Hands must be kept off the fins at the back of a fanless balcony battery, which reach about 65 °C, while air still rises between them. From the centre line, floor and product front, the fins stand at 12.5 mm pitch, the first pair at ±6.25, on a flange 230 mm back; their highest tips lie 282.5 mm back, with corners bevelled at 60° to the tips' plane above height 241.6 and below 19.4, and earthed posts with M4 threads end 283 mm back at (±199, 78), (±196, 157.5) and (±199, 232). Closed pockets of the heat sink, 57 mm wide and centred 118.75 mm to each side, also end 283 mm back and bear on the guard: on the left between heights 28 and 233, on the right between 28 and 137 and between 175 and 233. An outlet with a lid, 45 mm wide between heights 34 and 91 and centred 25 mm to the right, stands out through the guard, and two cable grommets need openings of 34 × 48 mm with 11.5 mm corners at (±182.5, 50); room is 420 mm wide and 258 mm high, and 50,000 are made a year.

The sheet's back has 70 slots, 7 mm wide and 60 mm long, midway between the fins; a 12 mm test finger does not pass them. The pockets shut 16 of them and leave only 4.5 mm of four more, so air passes through 50, four of which are open over 23.5 mm.

It is one 2 mm sheet of 5052, pierced, blanked and folded in dies, which 50,000 a year pay for. The alloy takes the fold at an inner radius of 2 mm. Upper and lower edges are folded forward in lips, which cover the fins' bevelled corners and stiffen a sheet 413 mm wide. The lower lip is folded by 60°, like the corners, and is 19.5 mm long. It ends 267 mm back, which leaves 37 mm open to the flange for the rising air; only 8 mm over the floor, no finger gets in there. Above, the same lip would let fingers through to the fins' ends, which stand 253.5 mm high. The upper lip therefore runs on over them, level between heights 255 and 257, until 236 mm back. It is folded by 55°, because at 60° it would run into the fins' corners. Air leaves through the 6 mm that stay open to the flange and through 31 slots of 7 × 18 mm, which lie midway between the fins and go on at their pitch toward the sides. Together these are 6,060 mm², two fifths of what the short lip would leave open, so the fins' heat must be measured with the guard on.

The outlet's window is 57 × 68 mm, so its hinge and lid move freely. Six 4.5 mm holes take the screws. Cut edges are broken by 0.2 mm, because people reach here for cables. Powder coat covers everything but the screws' seats, where bare metal earths the guard.

CAD program (CadQuery, mm):

```python
"""Fin guard. About the middle of its inner face."""

import math
import cadquery as cq

DEPTH = 285
HEIGHT = 255
BOTTOM = 3  # the feet lift the body
MID = BOTTOM + HEIGHT / 2
SIDES = (1, -1)  # right, left
FINS = 26
FIN_PITCH = 12.5
GUARD_X, GUARD_Z, GUARD_T, GUARD_FOLD, GUARD_LIP = 206.5, 112.5, 2, 60, 19.5  # fold and length of the lower lip
UPPER_FOLD, LEG_Y, LEG_Z = 55, 236, 257  # the upper lip clears the fins' corners, then runs on level over their ends
LEG_SLOT, LEG_SLOT_Y, LEG_COLUMNS = (7, 18), 248, 31
NOTCH_POST = (196, 157.5)
CHEEK_POSTS = [(199, 78), (199, 232)]
GUARD_SCREWS = [(s * x, z) for s in SIDES for x, z in (CHEEK_POSTS[0], NOTCH_POST, CHEEK_POSTS[1])]
GUARD_SLOT, GUARD_ROWS, GUARD_ROW_PITCH = (7, 60), 3, 70
GUARD_EDGE = 0.2  # its cut edges are broken: rolled by the punch on one face, coined on the other
CABLE_X = 182.5
OUTLET_AT = (2 * FIN_PITCH, 61)
OUTLET_WINDOW = (57, 68, 6)
GUARD_WINDOW = (34, 48, 11.5)
GROMMET_Z = 50
CLEARANCE = {3: 3.4, 4: 4.5, 5: 5.5}


def tan(degrees):
    return math.tan(math.radians(degrees))


def guard_line(inset, fold=GUARD_FOLD):
    """Bend and edge of a fold as (y, distance from the middle), inset from the guard's outer face."""
    s, c = math.sin(math.radians(fold)), math.cos(math.radians(fold))
    return (DEPTH - inset, GUARD_Z - inset * tan(fold / 2)), (DEPTH - GUARD_LIP * s - inset * c, GUARD_Z + GUARD_LIP * c - inset * s)


def at_outlet(x):
    return abs(x - OUTLET_AT[0]) < OUTLET_WINDOW[0] / 2


def on_bend(radius, angle, side=1):
    """Point on the upper (side 1) or lower (side -1) bend, by the angle turned from the flat."""
    y, v = guard_line(2 * GUARD_T, UPPER_FOLD if side == 1 else GUARD_FOLD)[0]
    a = math.radians(angle)
    return y - DEPTH + GUARD_T + radius * math.cos(a), side * (v + radius * math.sin(a))


def on_leg(radius, angle):
    """Point on the bend where the upper lip turns level, by the angle turned from the flat."""
    y = GUARD_T - (LEG_Z - MID - GUARD_Z) * tan(UPPER_FOLD) - 2 * GUARD_T * tan((90 - UPPER_FOLD) / 2)
    a = math.radians(angle)
    return y + radius * math.cos(a), LEG_Z - MID - 2 * GUARD_T + radius * math.sin(a)


def on_edge(inset):
    """Corner of the lower lip."""
    y, v = guard_line(inset)[1]
    return y - DEPTH + GUARD_T, -v


def window(points, width, height, radius):
    """Cutter for rounded windows through the sheet."""
    return cq.Workplane("XZ").pushPoints(points).rect(width, height).extrude(-GUARD_T).edges("|Y").fillet(radius)


columns = [FIN_PITCH * (i - (FINS - 2) / 2) for i in range(FINS - 1)]
rows = [GUARD_ROW_PITCH * (i - (GUARD_ROWS - 1) / 2) for i in range(GUARD_ROWS)]
GUARD_SLOTS = [(x, v) for x in columns for v in rows if v >= 0 or not at_outlet(x)]

# folded sheet
guard = (
    cq.Workplane("YZ")
    .workplane(offset=-GUARD_X)
    .moveTo(*on_bend(2 * GUARD_T, 0))
    .threePointArc(on_bend(2 * GUARD_T, UPPER_FOLD / 2), on_bend(2 * GUARD_T, UPPER_FOLD))
    .lineTo(*on_leg(2 * GUARD_T, UPPER_FOLD))
    .threePointArc(on_leg(2 * GUARD_T, (UPPER_FOLD + 90) / 2), on_leg(2 * GUARD_T, 90))
    .lineTo(LEG_Y - DEPTH + GUARD_T, LEG_Z - MID)
    .lineTo(LEG_Y - DEPTH + GUARD_T, LEG_Z - MID - GUARD_T)
    .lineTo(*on_leg(GUARD_T, 90))
    .threePointArc(on_leg(GUARD_T, (UPPER_FOLD + 90) / 2), on_leg(GUARD_T, UPPER_FOLD))
    .lineTo(*on_bend(GUARD_T, UPPER_FOLD))
    .threePointArc(on_bend(GUARD_T, UPPER_FOLD / 2), on_bend(GUARD_T, 0))
    .lineTo(*on_bend(GUARD_T, 0, -1))
    .threePointArc(on_bend(GUARD_T, GUARD_FOLD / 2, -1), on_bend(GUARD_T, GUARD_FOLD, -1))
    .lineTo(*on_edge(GUARD_T))
    .lineTo(*on_edge(0))
    .lineTo(*on_bend(2 * GUARD_T, GUARD_FOLD, -1))
    .threePointArc(on_bend(2 * GUARD_T, GUARD_FOLD / 2, -1), on_bend(2 * GUARD_T, 0, -1))
    .close()
    .extrude(2 * GUARD_X)
)

slots = cq.Workplane("XZ").pushPoints(GUARD_SLOTS).slot2D(GUARD_SLOT[1], GUARD_SLOT[0], 90).extrude(-GUARD_T)
leg_slots = (
    cq.Workplane("XY")
    .workplane(offset=LEG_Z - MID - GUARD_T)
    .pushPoints([(FIN_PITCH * (i - (LEG_COLUMNS - 1) / 2), LEG_SLOT_Y - DEPTH + GUARD_T) for i in range(LEG_COLUMNS)])
    .slot2D(LEG_SLOT[1], LEG_SLOT[0], 90)
    .extrude(GUARD_T)
)
screws = (
    cq.Workplane("XZ")
    .pushPoints([(x, z - MID) for x, z in GUARD_SCREWS])
    .circle(CLEARANCE[4] / 2)
    .extrude(-GUARD_T)
)
guard = (
    guard.cut(slots)
    .cut(leg_slots)
    .cut(window([(s * CABLE_X, GROMMET_Z - MID) for s in SIDES], *GUARD_WINDOW))
    .cut(window([(OUTLET_AT[0], OUTLET_AT[1] - MID)], *OUTLET_WINDOW))
    .cut(screws)
)


def is_fold_line(edge):
    """The long tangent lines of the bends, which lie behind the leg's front edge and above the lower lip's."""
    at = edge.Center()
    return math.isclose(edge.Length(), 2 * GUARD_X, abs_tol=1e-4) and at.y > LEG_Y - DEPTH + 2 * GUARD_T and at.z > -GUARD_Z - GUARD_T


guard = (
    guard.edges()
    .filter(lambda e: not is_fold_line(e) and not math.isclose(e.Length(), GUARD_T, abs_tol=1e-5))
    .chamfer(GUARD_EDGE)
)

result = guard
```
